Please design the long side member of a lifting table's base. Two run parallel, with their inner faces 290 mm apart. Measure x from the table's middle.

- End members are welded across at x = ±535 mm and carry the feet.
- A pivot boss of 24.8 mm diameter passes through at x = 495 mm, on the member's mid-height, and is welded in.
- A cross member 60 mm wide and 30 mm high meets the inner face at x = 220 mm, centred 7.5 mm below mid-height.
- A roller channel with a back 45 mm high is welded flat on the inner face from x = -535 to -50 mm, centred on mid-height.

With a centred load, bending peaks at 680 N·m in the vertical plane, just on the channel's side of the cross member. Between cross member and pivot there is also 4,400 N of compression. Keep a margin of 1.5 on yield. The finished frame is powder coated and wiped wet. We need 2,000 a year.

Bending beside the cross member decides the section. A 25 x 45 x 2.5 mm tube on edge has a section modulus of about 3,470 mm³, so 680 N·m gives 196 MPa. S355 leaves a margin of 1.8, where S235 would leave 1.2. Loads off centre bend one member more and still need a test.

The 45 mm height also backs the roller channel fully. The length is 1,070 mm, a plain square cut between the end members.

The boss needs a 25 mm hole through both walls, 40 mm from the end. That leaves 10 mm of height above and below it, where bending is small. I keep the highly stressed length by the cross member free of holes.

Welding closes both ends, so a 6 mm vent goes in the underside at the middle, where bending is lower than at the cross member. Sawing and jig drilling make the whole piece, and powder coat follows on the welded frame.

The part in FreeCAD (millimetres):

```python
"""Rail."""

import FreeCAD as App
import Part
from FreeCAD import Vector

FRAME = (25, 45, 2)
RAIL = (25, 45, 2.5)
CORNER = 1.5  # outer corner radius of a tube, in walls
VENT_D = 6
BASE_L = 1120
RAIL_L = BASE_L - 2 * FRAME[0]
PIVOT_X = 495
TUBE_D = 25

w, h, wall = RAIL


def rounded_bar(width, height, radius):
    bar = Part.makeBox(
        RAIL_L, width, height, Vector(-RAIL_L / 2, -width / 2, -height / 2)
    )
    long_edges = [e for e in bar.Edges if e.BoundBox.XLength > RAIL_L / 2]
    return bar.makeFillet(radius, long_edges)


bore = rounded_bar(w - 2 * wall, h - 2 * wall, (CORNER - 1) * wall)
pivot = Part.makeCylinder(
    TUBE_D / 2, 2 * w, Vector(PIVOT_X, -w, 0), Vector(0, 1, 0)
)
vent = Part.makeCylinder(
    VENT_D / 2, 2 * (wall + 2), Vector(0, 0, -h / 2 - wall - 2)
)

result = rounded_bar(w, h, CORNER * wall).cut(bore).cut(pivot).cut(vent)
Part.show(result)
```
